A chain drive stands on a steel plate in the open bay of a cart. A lift-off sheet hood will cover it from one side and follow this part's outline; this part closes the other side for good. Datum: the drive shaft's axis with a new chain, and the plate's top.

- The shaft is 140 mm above the plate, 40 mm in diameter, with a key standing 3 mm proud. It is pushed through endways after this part is welded in.
- To tension the chain it moves up to 24 mm forward, or 2 mm back.
- Along the shaft, 12 mm is free between the sprocket's hub and the reducer's 100 mm round nose.
- The chain sweeps 72 mm around the shaft, then runs down and back through a slot in the plate that ends 243 mm behind the shaft.
- A gusset, welded to the plate, starts 128 mm behind the shaft. This part lies against its side.
- No finger may reach the chain. 30 a year.

Twelve millimetres between hub and nose settle the thickness: 4 mm sheet in the middle leaves 4 mm on each side.

The shaft needs a slot, not a hole. It is 54 mm high, so the shaft passes with its key fitted, and its centres are 26 mm apart for the tensioning travel. The reducer's nose, 4 mm behind, covers all but a sliver of what the shaft leaves open.

The front edge stands 109 mm ahead of the shaft. With the shaft fully forward the chain reaches 96 mm, so 13 mm remains. The top, at 226 mm, clears the chain by 14 mm. The rear edge slopes at 50 degrees, roughly with the chain, and comes down just past the end of its slot.

Where the gusset begins, the lower edge steps up by 12 mm to clear the weld at the gusset's foot. Laser-cut S235 welds to plate and gusset, on the reducer's side only, so the hood's side stays flat.

CAD program (CadQuery, mm):

```python
"""Guard back. It lies against a gusset and steps over that one's seam; the reducer's shaft moves in the slot as the chain is taken up.

The origin is the front lower corner, on the hood's side; x runs back, y up from the plate's top, z toward the reducer. With a new chain the shaft's axis is at x = 109.3, y = 140.
"""

import math
import cadquery as cq

FLANGE_H = 15  # of the wheels
RAIL = FLANGE_H  # level of the rail heads
DECK_TOP = RAIL + 200
SHEET = 4
THIN = 2
SNIPE = 12
WHEEL_D = 200
AXLE_Y = 865
AXLE_Z = RAIL + WHEEL_D / 2
PITCH = 25.4
LINKS, DRIVER_TEETH, DRIVEN_TEETH = 40, 15, 17
FREE_LINKS = LINKS - (DRIVER_TEETH + DRIVEN_TEETH) / 2
CENTRES = PITCH / 4 * (FREE_LINKS + math.sqrt(FREE_LINKS ** 2 - 2 * ((DRIVEN_TEETH - DRIVER_TEETH) / math.pi) ** 2))
SHAFT_HEIGHT = 140
DRIVE_Z = DECK_TOP + SHAFT_HEIGHT
CHAIN_SLOPE = math.degrees(math.asin((DRIVE_Z - AXLE_Z) / CENTRES))
DRIVE_Y = AXLE_Y - CENTRES * math.cos(math.radians(CHAIN_SLOPE))
TAKE_UP = 24
SLACK_OFF = 2
HOOD_Y = 568
HOOD_L = 364
HOOD_H = 226
HOOD_SLOPE = 50
HOOD_BACK_FOOT = 226
SHAFT_SLOT_W = 54


def hood_corners(inset):
    """The guard's outline, clockwise from its front lower corner."""
    slope = math.radians(HOOD_SLOPE)
    low, high, toe = inset, HOOD_H - inset, HOOD_L - inset / math.sin(slope)
    return [cq.Vector(inset, low), cq.Vector(inset, high), *[cq.Vector(toe - z / math.tan(slope), z) for z in (high, low)]]


heel, front_top, rear_top, toe = hood_corners(0)
step = toe + (rear_top - toe) * (SNIPE / HOOD_H)

slot = (
    cq.Workplane("XY")
    .center(round(DRIVE_Y) - (TAKE_UP - SLACK_OFF) / 2 - HOOD_Y, SHAFT_HEIGHT)
    .slot2D(TAKE_UP + SLACK_OFF + SHAFT_SLOT_W, SHAFT_SLOT_W)
    .extrude(SHEET)
)

plate = (
    cq.Workplane("XY")
    .polyline([heel, (HOOD_BACK_FOOT, 0), (HOOD_BACK_FOOT + SNIPE, SNIPE), step, rear_top, front_top])
    .close()
    .extrude(SHEET)
    .edges("|Z")
    .edges(">Y")
    .fillet(2 * THIN)
    .cut(slot)
)

result = plate
```
